Front upper cover of a pool robot: visible, in sun and chlorinated water, 20,000 a year. Datum: ground at mid-wheelbase; x forward, y left, z up, mm.

- Lid and rear cover meet it at x = -12, but round the grille's centre the lid is cut back to a radius of 40.5; tub edge z = 104. Brush bay: |y| < 132, below z = 117.
- Side frames, y = ±144: 3.5 screws at x = 70, 120, z = 128; axles and gears below z = 116.
- Handle on z = 195, lifted with 150 N at x = 140: 3.5 screws at x/y 4/±111, 46/±110, 115/±105. Grip underside z = 208; fingers need 20.
- Grille spigot, 62, at x = 11.
- M12 switch, seat z = 214, 28 button, at 68/-57; M12 socket, seat z = 220.8, at 68/57; its cap's 1.8 tether at 90/57.
- Hinge brackets under z = 210: 2.9 screws at x = 7, 33, y = ±70. Open arms stop at x = -4, y = ±82, z = 213.
- Sensor: 152 wide at z = 148, 178 at z = 180; 2.9 screws at 108/±36, z = 171.

Sun and a visible surface point to ASA, injection moulded in a polished cavity that opens upward. Slides free the sensor opening and the side screw holes. The wall is mostly 2.5.

What is screwed to the deck's underside gets a boss from the core side, so the outer face stays clean: four for the hinge brackets, two for the sensor. Two ribs stand where the open lid's arms arrive, so the arms meet an edge in line with their push and not the thin deck.

The handle's six screws come from below through a ledge at z = 195. The pull acts 85 ahead of their middle, so with a stiff handle each front screw takes 150 / 6 + 150 × 85 × 60 / 12,564 = 86 N. Between them the deck falls into a trough with its floor at z = 183, which leaves 25 for the fingers.

The button sits in a round well with its floor at 214. The socket gets a flat pad, because the deck around it is curved. A shelf reaches 8 back under the lid's front edge, without touching it. The skirts are cut away below z = 116, where axles and gears come through.

The part in build123d (millimetres):

```python
"""Front shell."""

import math
from functools import cache
from build123d import *

HULL_Y = 147  # the hull's side, next to the track
WALL = 2.5
SEAM_X = -12  # lid and rear shell end here, front shell and handle begin
SEAM = 0.5  # half the gap
FRONT_SEAM_Z = 104
LIP_Z = 117  # the front shell's edge over the brush
FENDER_IN_Y = 132
FRONT_FENDER = [(168, 80), (167, 104), (163, 124), (154, 140), (140, 154), (122, 164), (100, 170), (60, 174), (20, 176), (-30, 178)]
FRONT_FENDER_IN = [(169, 80), (168, 104), (164.5, 125), (156, 142), (142, 157), (124, 168), (101, 176), (60, 182), (20, 185), (-30, 187)]
DECK_CROWN = [(-45, 221), (-11, 222.5), (15, 223), (50, 222.5), (74, 220.5), (92, 215), (108, 205), (124, 190)]
DECK_BLENDS = [(12, (97, 0, 213)), (10, (103, 0, 204)), (14, (111, 0, 191))]
FRONT_BLENDS = [(6, (160, 0, 141)), (3, (98, 146, 171)), (1, (160, 0, 142.5))]  # chin, fenders, window recess
DECK_PANEL, SHOULDER = [(94, 202), (66, 230)], 1.8  # half of the deck's raised middle, seen from the front, and the step down from it
CROWN_R = 1400  # the fall of the top toward the sides
LEDGE_Z = 195
SCOOP = [(72, 183), (89, 196), (89, 230)]  # half of the trough under the handle, seen from the front: 25 of room for the fingers
SCOOP_LIP_X = 134  # ahead of this the window is its floor
NOSE_RINGS = [
    [(-25, -138, 96), (40, -137, 96), (102, -135, 96), (143, -128, 96), (163, -110, 96), (167.5, -68, 96), (167.5, 0, 96)],
    [(-25, -134, 176), (40, -132, 172), (99, -130, 162), (137, -121, 150), (156, -103, 142), (160, -65, 141), (160.5, 0, 141)],
    [(-25, -129, 201), (40, -127, 201), (94, -125, 201), (119, -115, 201), (132, -96, 201), (138, -60, 201), (139, 0, 201)],
]
DECK_RINGS = [
    [(-45, -102, 176), (20, -101, 176), (66, -100, 176), (100, -96, 176), (119, -82, 176), (128, -49, 176), (130, 0, 176)],
    [(-45, -94.5, 191), (20, -93.5, 191), (60, -92.5, 191), (88, -89, 191), (102, -77, 191), (109, -47, 191), (111, 0, 191)],
    [(-45, -93, 214), (20, -92, 214), (57, -90, 211), (81, -86, 207), (94, -74, 205), (101, -46, 204), (103, 0, 204)],
    [(-45, -74, 229), (20, -74, 229), (52, -73, 229), (69, -70, 229), (78, -61, 229), (83, -38, 229), (85, 0, 229)],
]
WINDOW_OUTLINE = [(76, 148), (89, 180)]  # half of it, seen from the front
WINDOW_RECESS = [(80, 142), (111, 215)]
WINDOW_BACK_X = 120
WELD_RIDGE = 0.5  # belongs to the sensor's own weld; sets no size in this shell
PUMP_X = 11
CONTROL_X, CONTROL_Y = 68, 57  # button on the right, socket on the left
COLLAR_R = 39.5
STEP_Z, STEP_W, STEP_Y = (212, 214.2), 8, 70
PAD_Z = 220.8  # seat of the charging socket
WELL_Z = 214  # floor of the button's well
BUTTON_D = 28
PANEL_HOLE = 12.3
TETHER_X = 90
SKIRT_CUT = [(-161, 60), (-158, 92), (-141, 116), (143, 116), (157, 96), (158, 60)]
SKIRT_SCREW_X, SKIRT_SCREW_Z = (-120, -70, 70, 120), 128
HANDLE_SCREWS = [(4, 111), (46, 110), (115, 105)]  # the front pair stands in the corners, next to the grip
SENSOR_SCREW = (108, 36, 171)
PIVOT = (20, 208)  # x, z
LID_OPEN = 108  # past the point of balance, so that it stays open
ARM_Y, ARM_W, ARM_SPOKE = 82, 12, 5
ARM_SWEEP = LID_OPEN - 6
BRACKET_Y = 70
BRACKET_Z = 210
BRACKET_SPAN = 13
SEAT_DRAFT = 0.75  # of the cored screw holes, in degrees
TUB_Y = 132
DUCT_R = 31


def slope(degrees):
    return math.tan(math.radians(degrees))


def less(depth):
    """What a moulded seat loses in radius over that depth."""
    return depth * slope(SEAT_DRAFT)


def both_sides(half):
    """A U-shaped run of points from its right half."""
    return [Vector(*p) for p in half] + [Vector(p[0], -p[1], *p[2:]) for p in half[-2::-1]]


def stations(points):
    """Spline parameters that follow the distances between the points."""
    run = [0]
    for a, b in zip(points, points[1:]):
        run.append(run[-1] + math.sqrt((b - a).length))
    return run


def dome(rings, inset=0):
    """A body of ruled bands through rings, the first and last of them level; inset moves every band inward."""
    grid = [both_sides(ring) for ring in rings]
    knots, last, wires = stations(grid[1]), len(grid[0]) - 1, []
    hand = 1 if grid[0][last // 2].X > grid[0][0].X else -1
    for k, ring in enumerate(grid):
        moved = []
        for i, point in enumerate(ring):
            along = (ring[min(i + 1, last)] - point).normalized() if i == 0 else (point - ring[i - 1]).normalized()
            if 0 < i < last:
                along += (ring[i + 1] - point).normalized()
            normals = [along.cross(grid[j + 1][i] - grid[j][i]).normalized() * hand for j in (k - 1, k) if 0 <= j < len(grid) - 1]
            if len(normals) == 2:
                step = (normals[0] + normals[1]) / (1 + normals[0].dot(normals[1]))
            else:
                level = Vector(normals[0].X, normals[0].Y, 0)
                step = level / level.dot(level)
            moved.append(point - Vector(0 if i in (0, last) else step.X, step.Y, step.Z) * inset)
        wires.append(Wire([Edge.make_spline(moved, parameters=knots), Edge.make_line(moved[-1], moved[0])]))
    return Solid.make_loft(wires, ruled=True)


def inward(line, inset):
    """A side line (x, z) moved square to itself, toward the inside of the hull."""
    points, hand = [Vector(x, 0, z) for x, z in line], 1 if line[-1][0] > line[0][0] else -1
    ways = [(points[min(i + 1, len(points) - 1)] - p).normalized() + (p - points[i - 1]).normalized() if 0 < i < len(points) - 1 else points[1] - p if i == 0 else p - points[-2] for i, p in enumerate(points)]
    return [p + Vector(way.Z, 0, -way.X).normalized() * inset * hand for p, way in zip(points, ways)]


def side_outline(line, inset, y, floor=40):
    """The closed outline under a side line, at y."""
    points = [p + Vector(0, y, 0) for p in inward(line, inset)]
    corners = [points[-1], Vector(points[-1].X, y, floor), Vector(points[0].X, y, floor), points[0]]
    return Wire([Edge.make_spline(points, parameters=stations([Vector(*p) for p in line])), *(Edge.make_line(a, b) for a, b in zip(corners, corners[1:]))])


def crown(line, inset=0, half=150):
    """All that lies under a top whose centre line is given and which falls toward the sides."""
    fall, sections = half**2 / (2 * CROWN_R), []
    for p in inward(line, inset):
        corners = [p + Vector(0, half, -fall), Vector(p.X, half, 100), Vector(p.X, -half, 100), p + Vector(0, -half, -fall)]
        sections.append(Wire([Edge.make_bezier(corners[3], p + Vector(0, 0, fall), corners[0]), *(Edge.make_line(a, b) for a, b in zip(corners, corners[1:]))]))
    return Solid.make_loft(sections)


def block(x, y, z):
    """A box between two values on each axis."""
    return Solid.make_box(*(abs(b - a) for a, b in (x, y, z)), Plane((min(x), min(y), min(z))))


def shrunk(corners, inset):
    """A polygon with every side moved inward."""
    points = [Vector(*p) for p in corners]
    hand = math.copysign(1, sum(p.cross(q).Z for p, q in zip(points, points[1:] + points[:1])))
    normals = [Vector(0, 0, hand).cross(q - p).normalized() for p, q in zip(points, points[1:] + points[:1])]
    moved = [p + (normals[i - 1] + normals[i]) * (inset / (1 + normals[i - 1].dot(normals[i]))) for i, p in enumerate(points)]
    return [(p.X, p.Y) for p in moved]


def prism(axis, corners, a, b, radius=0, draft=0, inset=0):
    """A polygon drawn across an axis (X: y, z; Y: x, z; Z: x, y) and run from a to b along it; with draft it narrows toward b."""
    place = {"X": lambda u, v, w: (w, u, v), "Y": lambda u, v, w: (u, w, v), "Z": lambda u, v, w: (u, v, w)}[axis]

    def outline(at, step):
        face = Face(Wire.make_polygon([place(u, v, at) for u, v in shrunk(corners, step)]))
        return face.fillet_2d(max(radius - step, 0.3), face.vertices()) if radius else face

    if not draft:
        return Solid.extrude(outline(a, inset), place(0, 0, b - a))
    return Solid.make_loft([outline(a, inset).outer_wire(), outline(b, inset + abs(b - a) * slope(draft)).outer_wire()], ruled=True)


def oblong(u, v):
    """The corners of a rectangle between two values on each of its axes."""
    return [(u[0], v[0]), (u[1], v[0]), (u[1], v[1]), (u[0], v[1])]


def about(middle, size):
    return middle - size / 2, middle + size / 2


def mirrored(half):
    """A symmetric polygon (y, z) from its half."""
    return [*half, *((-y, z) for y, z in reversed(half))]


def rod(start, way, length, d, draft=0):
    """A cylinder from start along way; with draft it narrows as it goes."""
    plane = Plane(Vector(*start), z_dir=way)
    if not draft:
        return Solid.make_cylinder(d / 2, length, plane)
    return Solid.make_cone(d / 2, d / 2 - length * slope(draft), length, plane)


def pilot(start, way, length, screw):
    """The cored hole for a thread-forming screw."""
    return rod(start, way, length, PILOT[screw] + less(length), SEAT_DRAFT)


def turned(profile):
    """A closed line of (radius, z) revolved about Z."""
    return Solid.revolve(Face(Wire.make_polygon([(r, 0, z) for r, z in profile])), 360, Axis.Z)


UP = (0, 0, 1)
DOWN = (0, 0, -1)
SIDES = (-1, 1)  # right, left
PILOT = {2.9: 2.3, 3.5: 2.8, 4.2: 3.3}  # cored holes for thread-forming screws
CLEAR = {2.9: 3.3, 3.5: 3.9, 4.2: 4.6}


def blended(body, *blends):
    """The body with some of its edges rounded; each blend is a radius and the middle of an edge, and of its mirror image."""
    for radius, (x, y, z) in blends:
        edges = [min(body.edges(), key=lambda edge: (edge @ 0.5 - Vector(x, side * y, z)).length) for side in (SIDES if y else [1])]
        body = body.solid().fillet(radius, edges)
    return body


def flank_y(z):
    return HULL_Y + 0.5 - (z - 30) * slope(0.6)


def flanks(inset):
    """The room between the hull's two sides, which lean in by their draft."""
    return prism("X", mirrored([(flank_y(z) - inset, z) for z in (30, 260)]), -200, 200)


def skirt_cut(lift=0, y=(139, 175)):
    """What is cut from the shells' skirts behind the wheels."""
    return [prism("Y", SKIRT_CUT, side * y[0], side * y[1], inset=-lift) for side in SIDES]


@cache
def front_body(inset):
    with BuildPart() as recess:
        add(prism("X", mirrored(WINDOW_RECESS), 100, 190, radius=16, inset=-inset))
        add(dome([[(x - 10 * (x < 0) - 3, y, z) for x, y, z in ring] for ring in NOSE_RINGS], inset), mode=Mode.SUBTRACT)
    with BuildPart() as nose:
        add(dome(NOSE_RINGS, inset))
        add(block((-60, 200), (-160, 160), (60, LEDGE_Z - inset)), mode=Mode.INTERSECT)
        add([recess.part, prism("X", mirrored(SCOOP), 60, 200, radius=8, inset=-inset)], mode=Mode.SUBTRACT)
    with BuildPart() as deck:
        add(dome(DECK_RINGS, inset))
        add(crown(DECK_CROWN, inset), mode=Mode.INTERSECT)
    with BuildPart() as shoulders:
        add(block((-40, 100), (-100, 100), (DECK_PANEL[0][1] + 1, 225)))
        add([crown(DECK_CROWN, SHOULDER + inset), prism("X", mirrored([(y - inset * math.sqrt(2), z) for y, z in DECK_PANEL]), -50, 110)], mode=Mode.SUBTRACT)
    with BuildPart() as body:
        add(Solid.make_loft([side_outline(line, inset * 1.1, y) for line, y in ((FRONT_FENDER, -HULL_Y - 1), (FRONT_FENDER_IN, -FENDER_IN_Y), (FRONT_FENDER_IN, FENDER_IN_Y), (FRONT_FENDER, HULL_Y + 1))], ruled=True))
        add(flanks(inset), mode=Mode.INTERSECT)
        add(nose.part)
        add(deck.part if inset else blended(deck.part, *DECK_BLENDS))
        add([shoulders.part, rod((CONTROL_X, -CONTROL_Y, 230), DOWN, 230 - WELL_Z + inset, BUTTON_D + 2 + 2 * inset, 1)], mode=Mode.SUBTRACT)
    return body.part


def window_outline(inset, x=(WINDOW_BACK_X + WELD_RIDGE, 170), draft=1):
    return prism("X", mirrored(WINDOW_OUTLINE), *x, radius=11, draft=draft, inset=inset)


def window_opening():
    return window_outline(-0.25, (WINDOW_BACK_X + 3, 200), -0.6) + prism("X", oblong(about(0, 2 * SCOOP[0][0] + 8), (WINDOW_OUTLINE[1][1] - 5, LEDGE_Z)), SCOOP_LIP_X, 200, draft=-0.6)


def skirt_holes(sign):
    return [rod((x, side * 140, SKIRT_SCREW_Z), (0, side, 0), 10, CLEAR[3.5]) for x in SKIRT_SCREW_X if x * sign > 0 for side in SIDES]


def lip_cut(lift=0):
    """The opening for the brush in the front shell."""
    return prism("X", mirrored([(TUB_Y + 1.5 + lift, 60), (TUB_Y + 0.3 + lift, LIP_Z + lift)]), 145, 200)


def lid_stop_z(x):
    """The height at x of the hinge arm's spoke when the lid is open."""
    rise = math.radians(LID_OPEN - ARM_SWEEP)
    return PIVOT[1] + (PIVOT[0] - x) * math.tan(rise) + ARM_SPOKE / 2 / math.cos(rise)


with BuildPart() as keep:
    add(block((SEAM_X + SEAM, 200), (-170, 170), (FRONT_SEAM_Z, 240)))
    add(rod((PUMP_X, 0, 205), UP, 35, 2 * COLLAR_R))
with BuildPart() as inside:
    for side in SIDES:
        add([rod((PIVOT[0] + dx, side * BRACKET_Y, BRACKET_Z), UP, 20, 7.2, -0.7) for dx in (-BRACKET_SPAN, BRACKET_SPAN)])
        add(rod((SENSOR_SCREW[0], side * SENSOR_SCREW[1], SENSOR_SCREW[2]), UP, 40, 6.5, -0.7))
        add(prism("Z", oblong((-4, -2.2), about(side * (ARM_Y - 1), ARM_W + 2)), lid_stop_z(-4), 226, draft=-0.7))
    add(rod((CONTROL_X, CONTROL_Y, PAD_Z - 4), UP, 8, 23, -2))
    add(front_body(WALL / 2), mode=Mode.INTERSECT)
(low, high), edge = STEP_Z, SEAM_X + SEAM
section = [(-2.1, low), (STEP_W, low), (STEP_W, high), (0.5, high), (0.1, 230), (-2.5, 230)]
with BuildPart() as step:  # the shelf under the lid's front edge
    add(prism("Y", [(edge - out, z) for out, z in section], -STEP_Y, STEP_Y))
    add(rod((PUMP_X, 0, 200), UP, 40, 2 * COLLAR_R - 2), mode=Mode.SUBTRACT)
    add(Pos(PUMP_X, 0) * turned([(COLLAR_R + out, z) for out, z in section]) & prism("Z", oblong((-60, edge + 1.5), about(0, 120)), 200, 240, draft=-1))
    add(prism("Z", oblong((-60, 20), about(0, 2 * STEP_Y - 2)), 200, 240, draft=1), mode=Mode.INTERSECT)
    add(crown(DECK_CROWN, WALL / 2), mode=Mode.INTERSECT)
with BuildPart() as shell:
    add(blended(front_body(0), *FRONT_BLENDS))
    add(keep.part, mode=Mode.INTERSECT)
    add(rod((CONTROL_X, CONTROL_Y, PAD_Z), DOWN, 5, 30, -1))
    add(front_body(WALL), mode=Mode.SUBTRACT)
    add(inside.part)
    add(step.part)
    add([rod((CONTROL_X, CONTROL_Y, PAD_Z), UP, 4, 33), rod((CONTROL_X, CONTROL_Y, PAD_Z - 4), DOWN, 4, 22)], mode=Mode.SUBTRACT)
    add([*skirt_cut(), lip_cut(), window_opening(), *skirt_holes(1)], mode=Mode.SUBTRACT)
    add([rod((PUMP_X, 0, 205), UP, 30, 2 * DUCT_R + 1.6), rod((TETHER_X, CONTROL_Y, 200), UP, 30, 2.4)], mode=Mode.SUBTRACT)
    for side in SIDES:
        add(rod((CONTROL_X, side * CONTROL_Y, 205), UP, 30, PANEL_HOLE), mode=Mode.SUBTRACT)
        add([rod((x, side * y, LEDGE_Z - 5), UP, 8, CLEAR[3.5]) for x, y in HANDLE_SCREWS], mode=Mode.SUBTRACT)
        add([pilot((PIVOT[0] + dx, side * BRACKET_Y, BRACKET_Z), UP, 8.5, 2.9) for dx in (-BRACKET_SPAN, BRACKET_SPAN)], mode=Mode.SUBTRACT)
        add(pilot((SENSOR_SCREW[0], side * SENSOR_SCREW[1], SENSOR_SCREW[2]), UP, 17.5, 2.9), mode=Mode.SUBTRACT)

result = shell.part
```
